Job: carry the seal and the magnet in a 20 mm air cylinder, and pass the thrust to the rod. The datum is the front face, which bears on the rod's shoulder.

The rod's shank is 5.97 mm and runs right through; air must not leak along it, and an O-ring 6 x 1 is available. The piston seal is a bought nitrile ring for a 14 mm root, with a foot 2.1 mm wide. The ring magnet, 19 x 13 x 4 mm, is brittle and must not be clamped. Behind it comes a spacer with a flat face and a 6 mm hole, and the whole stack is squeezed together for life.

At full stroke the front face strikes a cover nose, 16 mm outside with a 10.5 mm hole, with about 3 kN. A 1.05 mm air hole in the bore's wall is centred 0.3 mm behind that contact and must stay open. Pressure reaches 1.0 MPa from either side. Make it short, since its length adds to the cylinder's. 600 a year.

Every feature is round, so the piston is turned from 6061 bar in one chucking, which keeps lands, groove, hub and hole on one axis. It is then passivated.

A nose 16 mm wide and 1 mm long meets the cover. The larger lands therefore stay clear of the air hole, which ends 0.8 mm behind the contact. Two 1 mm lands of 19.7 mm flank a 2.4 mm groove for the seal. At 1.0 MPa a land carries the pressure on the whole ring from the 14 mm root to the bore, 160 N, or 160 / (π × 14 × 1) = 3.6 MPa in shear. That force acts about 1.6 mm outside the root, so bending there governs, with 6 × 160 × 1.6 / (π × 14 × 1²) = 35 MPa. 6061-T6 yields at about 240 MPa, so 1 mm is plenty.

The magnet slips over a 12.8 mm hub. The hub is 4.2 mm long against the magnet's 4 mm, so the clamping force passes through aluminium and the magnet stays loose by 0.2 mm. A 7.6 mm seat in the hub's end holds the O-ring round the shank with about 18% squeeze. The total length is 9.6 mm.

CAD program (CadQuery, mm):

```python
"""Piston."""

import cadquery as cq

LEAD_IN = 0.3
BORE = 20
NOSE_D = 16
PISTON_HOLE = 6
PISTON_D, LAND = BORE - 0.3, 1
PISTON_NOSE = 1
PISTON_ROOT, PISTON_GROOVE = 14, 2.4
MAGNET_BORE = 13
MAGNET_THICK = 4
HUB_D, HUB_LENGTH = MAGNET_BORE - 0.2, MAGNET_THICK + 0.2
RING_SEAT_D = 7.6
RING_SEAT_DEPTH = 1.4

piston = (
    cq.Workplane("XY")
    .circle(NOSE_D / 2).extrude(-PISTON_NOSE)
    .faces("<Z").workplane().circle(PISTON_D / 2).extrude(LAND)
    .faces("<Z").workplane().circle(PISTON_ROOT / 2).extrude(PISTON_GROOVE)
    .faces("<Z").workplane().circle(PISTON_D / 2).extrude(LAND)
    .faces("<Z").workplane().circle(HUB_D / 2).extrude(HUB_LENGTH)
    .faces("<Z").workplane().cboreHole(PISTON_HOLE, RING_SEAT_D, RING_SEAT_DEPTH)
)
piston = piston.faces("<Z").edges().chamfer(LEAD_IN)
piston = piston.edges(cq.selectors.RadiusNthSelector(-1)).edges(">Z").chamfer(LEAD_IN)
piston = piston.faces(">Z").edges(cq.selectors.RadiusNthSelector(0)).chamfer(LEAD_IN)

result = piston
```
